- Closes the underside of a drone's arm tip, below the motor, and lets a position light shine down.
- Datum: the underside of the motor's seat, on the motor's axis, depths downward.
- The seat has two M3 threads, 5 mm usable, 11.5 mm either side of the axis.
- The arm's skin has a round 34 mm opening, some 20 mm down.
- Inside sits a light board, a disc 28.4 mm across and 1 mm thick, with a notch 7.4 mm wide round each screw line. Its LEDs face down; its lead comes from above.
- Rain runs through the motor into this space, over the varnished board, and must not collect there.
- The cover is taken off to change a board, and sees sun, grit and the rotor's wash.
- Six to an aircraft, 600 a year.

Light has to pass and grit has to bounce off, so the cover is clear polycarbonate, of a UV-stabilised grade, as the plain one yellows in the sun. At 600 a year a small two-part mould makes sense, and everything here draws one way: the mould parts at the rim, and walls, posts and ribs all have draft.

It is a cup 32.6 mm across and 8 mm high, with a 1.6 mm wall. That leaves 0.7 mm round it in the skin's opening, so the skin can shift without touching. Two hollow posts rise 20 mm to the motor's seat. M3 x 25 screws go up through them and clamp post against metal, not the skin. Webs tie the posts to the wall.

Six thin ledges carry the board 6.8 mm above the cup's underside, clear of the floor for its LEDs. It is bedded on them in silicone, which keeps it from lifting and can be cut to change it. Water leaves by a 7 mm hole in the middle, too wide for a film of water to bridge and back up to the board.

The model, in FreeCAD:

```python
"""Light cover. A clear cup that closes the arm's tip; two posts reach up to the motor seat.

z = 0 is the cup's underside, 20 mm below the underside of the seat, and z runs up.
"""

import math

import FreeCAD as App
import Part
from FreeCAD import Vector

M3_CLEAR = 3.4
MOTOR_Z = 298
SEAT_T = 7
LIGHT_Z, LIGHT_D, LIGHT_H, LIGHT_WALL, LIGHT_POST_Y, LIGHT_POST_D, LIGHT_LEDGE = 271, 32.6, 8, 1.6, 11.5, 6.4, 6.8
DRAIN_D = 7
Z_AXIS = Vector(0, 0, 1)


def turned(*profile):
    """A solid of revolution about Z, from its corners (diameter, z)."""
    points = [Vector(d / 2, 0, z) for d, z in profile]
    face = Part.Face(Part.makePolygon(points + points[:1]))
    return face.revolve(Vector(0, 0, 0), Z_AXIS, 360)


def drain():
    """Lets out the rain that runs through the motor; too wide to hold water up to the board."""
    return turned((0, 0), (DRAIN_D + 0.1, 0), (DRAIN_D, LIGHT_WALL), (0, LIGHT_WALL))


def tapered_block(radius, angle, length, width, height, taper=1):
    """A block on z = 0, centred at a radius and an angle, whose sides lean in by the taper."""
    wires = []
    for z in (0, height):
        inset = z * math.tan(math.radians(taper))
        x, y = length / 2 - inset, width / 2 - inset
        corners = [(-x, -y), (x, -y), (x, y), (-x, y), (-x, -y)]
        wires.append(Part.makePolygon([Vector(radius + u, v, z) for u, v in corners]))
    block = Part.makeLoft(wires, True, True)
    return block.rotated(Vector(0, 0, 0), Z_AXIS, angle)


def circles_at(shape, z):
    """The circular edges centred at a height."""
    return [e for e in shape.Edges if isinstance(e.Curve, Part.Circle) and abs(e.CenterOfMass.z - z) < 1e-3]


top = MOTOR_Z - SEAT_T - LIGHT_Z
cover = Part.makeCone(LIGHT_D / 2 - 0.2, LIGHT_D / 2, LIGHT_H)
cover = cover.makeFillet(1.5, circles_at(cover, 0))
cover = cover.cut(
    Part.makeCone(
        LIGHT_D / 2 - LIGHT_WALL - 0.2, LIGHT_D / 2 - LIGHT_WALL, LIGHT_H - LIGHT_WALL, Vector(0, 0, LIGHT_WALL)
    )
)
cover = cover.makeFillet(LIGHT_WALL / 2, circles_at(cover, LIGHT_WALL))

# ledges for the board
ledges = [
    tapered_block(LIGHT_D / 2 - 3.2, start + turn, 4.6, 1.3, LIGHT_LEDGE)
    for start in (-35, 0, 35)
    for turn in (0, 180)
]
cover = cover.multiFuse(ledges).removeSplitter()

# webs from the posts to the wall
webs = [tapered_block(LIGHT_POST_Y + 2.4, angle, 2.4, 3.8, LIGHT_H) for angle in (90, 270)]
cover = cover.multiFuse(webs).removeSplitter()

posts = [
    Part.makeCone(LIGHT_POST_D / 2, LIGHT_POST_D / 2 - 0.25, top, Vector(0, y, 0))
    for y in (LIGHT_POST_Y, -LIGHT_POST_Y)
]
cover = cover.multiFuse(posts).removeSplitter()

bore = turned((0, 0), (M3_CLEAR + 0.2, 0), (M3_CLEAR, LIGHT_H), (M3_CLEAR + 0.3, top), (0, top))
for y in (LIGHT_POST_Y, -LIGHT_POST_Y):
    cover = cover.cut(bore.translated(Vector(0, y, 0)))
cover = cover.cut(drain())

result = cover
Part.show(result)
```
